Design the link that holds two rotary joints in a robot's upper arm: one that raises the arm sideways, one that twists it.

Datum: the shoulder's centre; x sideways, y back, z up the hanging arm.

- Both joints have a body 66 mm in diameter, a flange of 80, and eight 3.4 mm holes on a 73 mm circle. Each body runs 42 mm on from the flange's seat.
- First joint: axis along y, seat at y -1, body forward.
- Second joint: axis along z, seat at z -127, body upward. Its wires enter from the front, 92 to 99 mm below the datum.
- Covers screw on from behind at x 8, 24 and -34 on the left arm, mirrored on the right, between z -56 and -72.
- Worst steady load: 61 N m of bending at the shoulder, in any direction.
- Room about the arm's axis: 45 mm to each side, but only 39.5 toward the chest from z -44 to -64, widening to 45 by z -30 above and z -100 below; 50 front and back.
- 100 a year, half for each arm.

The second joint's body fills the middle of the arm just where the link must pass it. So the stem splits into two cheeks, one on each side of a 66 mm bore. They narrow from 9 mm thick at the foot to about 6 mm at the bore's upper end, and are 44 mm deep. Between them the front stays open over 49 mm for the wires.

I mill it from 7075 in one piece, as two bores at right angles must keep their places. The first joint sits in a ring 14 mm thick and 88 across, the second in a 10 mm foot; both are tapped M3.

The stem is thinnest just under the ring, 77 × 14 mm. There 61 N m gives 61,000 / 2,515 = 24 MPa on average; the bore's edge will see more.

The cover threads are repeated in mirror image, eight in all. Each arm uses four, and one part serves both.

The model, in FreeCAD:

```python
"""Upper arm bracket. A2 is the first joint, A3 the second."""

import math
import FreeCAD as App
import Part
from FreeCAD import Vector


def polar(radius, degrees):
    return radius * math.cos(math.radians(degrees)), radius * math.sin(math.radians(degrees))


def block(x0, x1, y0, y1, z0, z1):
    return Part.makeBox(x1 - x0, y1 - y0, z1 - z0, Vector(x0, y0, z0))


def path(corners):
    """Edges along corners (u, v), or (u, v, radius) where one is rounded. The last edge closes the path."""
    stops = []
    for before, corner, after in zip(corners[-1:] + corners[:-1], corners, corners[1:] + corners[:1]):
        p = Vector(corner[0], corner[1], 0)
        if len(corner) == 2:
            stops.append([p])
            continue
        radius = corner[2]
        a = (Vector(before[0], before[1], 0) - p).normalize()
        b = (Vector(after[0], after[1], 0) - p).normalize()
        half = a.getAngle(b) / 2
        reach = radius / math.tan(half)
        middle = (a + b).normalize() * (radius / math.sin(half) - radius)
        stops.append([p + a * reach, p + middle, p + b * reach])
    edges = []
    for stop, following in zip(stops, stops[1:] + stops[:1]):
        if len(stop) == 3:
            edges.append(Part.Arc(*stop).toShape())
        edges.append(Part.LineSegment(stop[-1], following[0]).toShape())
    return edges


def outline(*corners):
    """A face from corners (u, v), or (u, v, radius) where one is rounded."""
    return Part.Face(Part.Wire(path(list(corners))))


def both_sides(*corners):
    """Corners of the right half, and their mirror images."""
    return [*corners, *((-c[0], *c[1:]) for c in corners[::-1])]


def lobe(radius, start, end, *corners):
    """A face bounded by an arc about the origin, anticlockwise from start to end, and then by corners."""
    arc = Part.Arc(*(Vector(*polar(radius, a), 0) for a in (start, (start + end) / 2, end))).toShape()
    way = path([polar(radius, end), *corners, polar(radius, start)])[:-1]
    return Part.Face(Part.Wire([*way, arc]))


PITCH = {3: 0.5}
H7 = 0.01  # a reamed or bored hole stands this much over its name


def drill(d, depth, point, way):
    """A hole that goes from the point along way."""
    return Part.makeCylinder(d / 2, depth, point, way)


def tap(m, depth, point, way):
    """Blind threads, with the core hole three pitches deeper."""
    return [drill(m, depth, point, way), drill(m - PITCH[m], depth + 3 * PITCH[m], point, way)]


def lead_in(d, point, way, size=0.5):
    return Part.makeCone(d / 2 + size, d / 2, size, point, way)


# The size 20 joint
BODY = 66  # housing behind the flange, which a link's ring takes
PCD, M, COUNT = 73, 3, 8  # ring screws: circle, thread, number
GEAR = 32  # length of the reducer
FLANGE = 6
LENGTH = 80
SEAT = GEAR + FLANGE
RING_SCREWS = [polar(PCD / 2, (k + 0.5) * 360 / COUNT) for k in range(COUNT)]

ARM_OUT_FACE = 37
A3_OUT = -165
SHOULDER_RING, A3_RING, ARM_WAIST, ARM_FOOT = 14, 10, 38.5, 42
CHEEK, CHEEK_FRONT_Z, CHEEK_BACK_Z = 22, -38, -78  # beside A3 the stem reaches so far to front and back, from these heights down
SHELL_SCREWS = {"outer": [(8, -64), (24, -64)], "inner": [(-34, -56), (-34, -72)]}
ELBOW_RING = 44


def make_upper_arm_bracket():
    """Holds the housings of A2 and A3. Where A3's bore takes the middle of the stem, two deep cheeks carry the arm."""
    y, r, seat = ARM_OUT_FACE - SEAT, ELBOW_RING, A3_OUT + SEAT
    front = y - SHOULDER_RING
    side = lobe(r, -8, 188, *both_sides((-ARM_WAIST, -42, 30), (-ARM_WAIST, -76, 30), (-ARM_FOOT, -104, 30), (-ARM_FOOT, seat)))
    side.rotate(Vector(0, 0, 0), Vector(1, 0, 0), 90)

    def slab(start, end):
        """The side face raised between two depths in y."""
        return side.translated(Vector(0, start, 0)).extrude(Vector(0, end - start, 0))

    bracket = slab(y, front)
    for start, end, z in ((front, -CHEEK, CHEEK_FRONT_Z), (y, CHEEK, CHEEK_BACK_Z)):
        cheek = slab(start, end).common(block(-r, r, -r, r, seat, z))
        bracket = bracket.fuse(cheek).removeSplitter()
    foot = outline(*both_sides((18, -r, 12), (ARM_FOOT, -CHEEK), (ARM_FOOT, CHEEK), (18, r, 12)))
    foot.translate(Vector(0, 0, seat))
    bracket = bracket.fuse(foot.extrude(Vector(0, 0, A3_RING))).removeSplitter()

    # A2's housing
    forward, centre = Vector(0, -1, 0), Vector(0, y, 0)
    holes = [drill(BODY + H7, SHOULDER_RING, centre, forward), lead_in(BODY + H7, centre, forward)]
    holes += [drill(M, SHOULDER_RING, Vector(u, y, v), forward) for u, v in RING_SCREWS]
    bracket = bracket.cut(holes)

    # A3's housing
    up, centre = Vector(0, 0, 1), Vector(0, 0, seat)
    holes = [drill(BODY + H7, LENGTH - SEAT + 3, centre, up), lead_in(BODY + H7, centre, up)]
    for u, v in RING_SCREWS:
        holes += tap(M, A3_RING, Vector(u, v, seat), up)
    bracket = bracket.cut(holes)

    holes = []
    for u, v in both_sides(*SHELL_SCREWS["outer"], *SHELL_SCREWS["inner"]):
        holes += tap(3, 9, Vector(u, y, v), forward)
    return bracket.cut(holes).removeSplitter()


result = make_upper_arm_bracket()
Part.show(result)
```
